A robot's camera head turns endlessly on this fixed base. 200 are made a year.

Datum: turning axis and underside.

- Underside: sits on a 192 mm square face with four M6 threads on a 152 mm square and two 4 mm dowels, 5 mm proud, at (-80,-62) and (80,62).
- Shaft: 25 mm, in two 6805 bearings (37 mm outside, 7 mm wide), 23 mm apart, the lower one starting 78 mm up. Above them a 28 × 37 × 4 mm lip seal. The shaft's flange begins 122 mm up.
- Drive: hangs inside from a level face 74 mm up, by two M4 screws at (60, ±15) and two 4 mm dowels at (60, ±23).
- The head's rain skirt turns above: 178 mm outside, 173 mm inside, lower edge 82 mm up.
- Head: 7 kg, centred 217 mm up, 3 g shocks; up to 6 N m of turning torque.
- Outdoors, washed by rain.

The base has to be a bearing seat, a roof for the drive and a rain lip at once. As one A356 investment casting it has 2.5 mm walls and no joints.

A square foot, 29 mm high, carries a round neck of 178 mm, flush with the head's skirt. The roof is 5 mm thick, because the drive hangs from it. A 3 mm lip stands 8 mm above the roof inside the skirt and overlaps it by 5 mm, so driven rain has to climb.

The central boss is 48 mm across and ends 121 mm up, 1 mm below the shaft's flange. Both bearings sit in one 37 mm bore, cut in one lathe setting: the lower on a shoulder, the upper under a snap ring.

A shock of 206 N acts 105 mm above the upper bearing. Over 30 mm between bearing centres that puts about 0.9 kN on the upper one, which the 5.5 mm boss wall carries easily.

CAD program (CadQuery, mm):

```python
"""Pan base."""

import cadquery as cq

CLEAR = {2: 2.4, 3: 3.4, 4: 4.5, 5: 5.5, 6: 6.6, 8: 9}  # ISO 273 medium
DOWEL_PRESS = 0.02  # a dowel's hole is reamed so much under size
FOOT_Z = 1155
FOOT_W, FOOT_H, FOOT_CORNER, FOOT_BOLTS = 192, 29, 10, (152, 152)
FOOT_DOWELS = [(-80, -62), (80, 62)]
NECK_D = 178
PAN_SEAM_Z = 1234
CAST_WALL = 2.5
TILT_Z = 1372
HEAD_FLOOR, HEAD_FLOOR_T, BOSS_D = -84, 6, 48
HEAD_BEARING_D = 37
HEAD_BEARING_W = 7
SNAP_GROOVE_D = 38.2
SNAP_GROOVE_W = 1.6
PAN_ROOF_T = 5
PAN_SPACER_L = 23
MODULE = 1
WORM_D = 14
PAN_TEETH = 60
YOKE_BACK = (19, 27)
YOKE_SCREW_PITCH = 30
YOKE_DOWEL_PITCH = 46

PAN_ROOF = PAN_SEAM_Z - PAN_ROOF_T - FOOT_Z  # heights from here on are above the underside
PAN_LOWER_BEARING = PAN_ROOF + 4
PAN_UPPER_BEARING = PAN_LOWER_BEARING + HEAD_BEARING_W + PAN_SPACER_L
PAN_CIRCLIP = PAN_UPPER_BEARING + HEAD_BEARING_W
PAN_FLANGE = TILT_Z + HEAD_FLOOR - HEAD_FLOOR_T - FOOT_Z
PAN_BOSS_TOP = PAN_FLANGE - 6
PAN_CENTRES = (MODULE * PAN_TEETH + WORM_D) / 2
PAN_YOKE_X = PAN_CENTRES + sum(YOKE_BACK) / 2


def turned(profile):
    """Revolves corners (radius, z) about the z axis."""
    return cq.Workplane("XZ").polyline(profile).close().revolve(360, (0, 0, 0), (0, 1, 0))


def pan_base_casting():
    seam, inside = PAN_SEAM_Z - FOOT_Z, FOOT_W / 2 - CAST_WALL
    ceiling, bore = FOOT_H - CAST_WALL, NECK_D - 2 * CAST_WALL
    neck, boss = NECK_D / 2, BOSS_D / 2

    foot = (
        cq.Workplane("XY")
        .box(FOOT_W, FOOT_W, FOOT_H, centered=(True, True, False))
        .edges("|Z").fillet(FOOT_CORNER)
        .faces(">Z").edges().fillet(2)
    )
    body = turned([
        (0, FOOT_H), (neck, FOOT_H), (neck, seam - 0.8), (neck - 0.8, seam),
        (neck - 5.5, seam), (neck - 5.5, seam + 8), (neck - 8.5, seam + 8), (neck - 8.5, seam),
        (boss + 2, seam), (boss, seam + 2), (boss, PAN_BOSS_TOP), (0, PAN_BOSS_TOP),
    ])

    room = [(inside, 50), (78, 57), (57, 78), (50, inside)]
    half = [(x, -y) for x, y in reversed(room)] + room
    corners = half + [(-x, y) for x, y in reversed(half)]
    hollow = cq.Sketch().polygon(corners + corners[:1]).vertices().fillet(4)

    casting = (
        foot.union(body)
        .cut(cq.Workplane("XY").placeSketch(hollow).extrude(ceiling))
        .cut(cq.Workplane("XY").circle(bore / 2).extrude(PAN_ROOF))
    )

    rounded = {(seam, NECK_D - 11), (seam, NECK_D - 17), (FOOT_H, NECK_D), (PAN_ROOF, bore)}

    def is_rounded(edge):
        z = round(edge.Center().z, 1)
        d = round(2 * edge.radius(), 1) if edge.geomType() == "CIRCLE" else 0
        return (z, d) in rounded or (z == ceiling and d != bore)

    return (
        casting.edges().filter(is_rounded).fillet(1)
        .cut(cq.Workplane("XY").circle((HEAD_BEARING_D - 4) / 2).extrude(PAN_BOSS_TOP))
    )


r, groove = HEAD_BEARING_D / 2, SNAP_GROOVE_D / 2
bearing_seat = turned([
    (0, PAN_LOWER_BEARING), (r, PAN_LOWER_BEARING), (r, PAN_CIRCLIP), (groove, PAN_CIRCLIP),
    (groove, PAN_CIRCLIP + SNAP_GROOVE_W), (r, PAN_CIRCLIP + SNAP_GROOVE_W),
    (r, PAN_BOSS_TOP - 0.5), (r + 0.5, PAN_BOSS_TOP), (0, PAN_BOSS_TOP),
])
foot_bolts = cq.Workplane("XY").rarray(*FOOT_BOLTS, 2, 2).circle(CLEAR[6] / 2).extrude(FOOT_H)
foot_dowels = cq.Workplane("XY").pushPoints(FOOT_DOWELS).circle(4.1 / 2).extrude(7)
yoke_screws = (
    cq.Workplane("XY", origin=(PAN_YOKE_X, 0, PAN_ROOF))
    .rarray(1, YOKE_SCREW_PITCH, 1, 2).circle(CLEAR[4] / 2).extrude(PAN_ROOF_T)
)
yoke_dowels = (
    cq.Workplane("XY", origin=(PAN_YOKE_X, 0, PAN_ROOF))
    .rarray(1, YOKE_DOWEL_PITCH, 1, 2).circle((4 - DOWEL_PRESS) / 2).extrude(PAN_ROOF_T)
)

result = (
    pan_base_casting()
    .cut(bearing_seat)
    .cut(foot_bolts)
    .cut(foot_dowels)
    .cut(yoke_screws)
    .cut(yoke_dowels)
)
```
